In a saw's blade clamp, a spring in the head must pull a plate up against the blade, and a hand-turned face cam must push the plate down again by 3 mm. This part joins the three. Heights count from the blade's seat. It slides in a 6 mm bore with an O-ring, from 0 to 2.8 mm, below a spring room 15 mm wide. The spring, 14.4 mm outside, pushes up at 20.1 mm with 130 N shut and 200 N open. The cam bears on a 3 mm cross pin at 23.3 mm, and has a 6.2 mm bore from 25.5 to 27.5 mm, above a cup 10.6 mm wide. The plate's top lies at -2.13 mm, with a slot 5.04 mm wide and 1.2 mm deep, and an M3 screw comes from below. The cam's friction twists with up to 1.5 N·m. Steam at 134 °C; 400 a year.

One turned piece takes the spring, the cam pin and the plate. It slides in a stainless bore and through a seal, so I use stainless 420 with a hardened skin and grind it to 5.97 mm.

The spring pushes under a solid collar, 14.9 mm wide and 1.2 mm thick. Running in the 15 mm room, the collar also guides the upper part of the rod. The cross pin is pressed in just above it, and the rod goes on to 27 mm, which closes the steel over the pin. The collar alone centres this end: in the cam's bore the rod has 0.115 mm of room all round, more than twice what the collar has, and it drops out of that bore as the clamp opens. At the cross hole about 11 mm² of steel remains, so 200 N gives some 18 MPa.

The lower end has two flats 5 mm apart, which sit in the plate's slot and pass on the cam's twist, so the M3 screw only has to pull. A square step at their upper end, 0.5 mm deep, could cut the O-ring as the rod is pushed down through it, so each flat runs out to the full round at 45°, with its edges polished. Its thread is 6.5 mm deep. The rod is 30.3 mm long.

The part in CadQuery (millimetres):

```python
"""Coupling rod. Its z counts up from 20 mm above the blade's seat."""

import math
import cadquery as cq

SIDES = (-1, 1)
PRESS = 0.02
SLIP = 0.02
RUN = 0.03
PITCH = {2: 0.4, 2.5: 0.45, 3: 0.5, 4: 0.7, 5: 0.8}
CORE = {2: 1.6, 2.5: 2.05, 3: 2.5, 4: 3.3, 5: 4.2}
PIN = 3  # ISO 8734, hardened
SEAT_Z = -20
ROD_D, ROD_FLATS, ROD_KEY, ROD_COLLAR, ROD_TOP = 6, 5, 1.2, (14.9, 0.1, 1.2), 7
CAM_CUP = 10.6
CAM_Z = 1.5
CAM_LIFT = 3.5
CAM_SWEEP = 75
CAM_RAMP = math.atan(CAM_LIFT / math.radians(CAM_SWEEP) / (CAM_CUP / 2))
CAM_PIN_Z = CAM_Z + CAM_LIFT - PIN / 2 / math.cos(CAM_RAMP) - SLIP
SKIN_T = 0.61
CORE_T = 0.91
BAR_Z = SEAT_Z - 2 * SKIN_T - CORE_T


def turned(points):
    """Revolves a section of (diameter, height) pairs about z."""
    return cq.Workplane("XZ").polyline([(d / 2, z) for d, z in points]).close().revolve(360, (0, 0, 0), (0, 1, 0))


def tapped(d, depth):
    """A blind tapped hole up from the origin, drilled three pitches deeper."""
    core, drilled = CORE[d], depth + 3 * PITCH[d]
    return turned([(0, 0), (d, 0), (d, depth), (core, depth), (core, drilled), (0, drilled + 0.3 * core)])


ROD_END = BAR_Z - ROD_KEY

d, (collar, collar_z, collar_t) = ROD_D - RUN, ROD_COLLAR
rod = turned([(0, ROD_END), (d - 0.6, ROD_END), (d, ROD_END + 0.3), (d, collar_z), (collar, collar_z), (collar, collar_z + collar_t), (d, collar_z + collar_t), (d, ROD_TOP - 0.5), (d - 1, ROD_TOP), (0, ROD_TOP)])

flat, flat_top = ROD_FLATS / 2, ROD_END + ROD_KEY + 0.2
for side in SIDES:
    # each flat runs out at 45 degrees, to spare the O-ring; polish the edges
    rod = rod.cut(
        cq.Workplane("YZ")
        .polyline([(side * y, z) for y, z in ((flat, ROD_END - 1), (ROD_D, ROD_END - 1), (ROD_D, flat_top + ROD_D - flat), (flat, flat_top))])
        .close()
        .extrude(ROD_D, both=True)
    )

rod = rod.cut(tapped(3, 6.5).translate((0, 0, ROD_END)))
rod = rod.cut(cq.Workplane("YZ").center(0, CAM_PIN_Z).circle((PIN - PRESS) / 2).extrude(ROD_D / 2, both=True))

result = rod
```
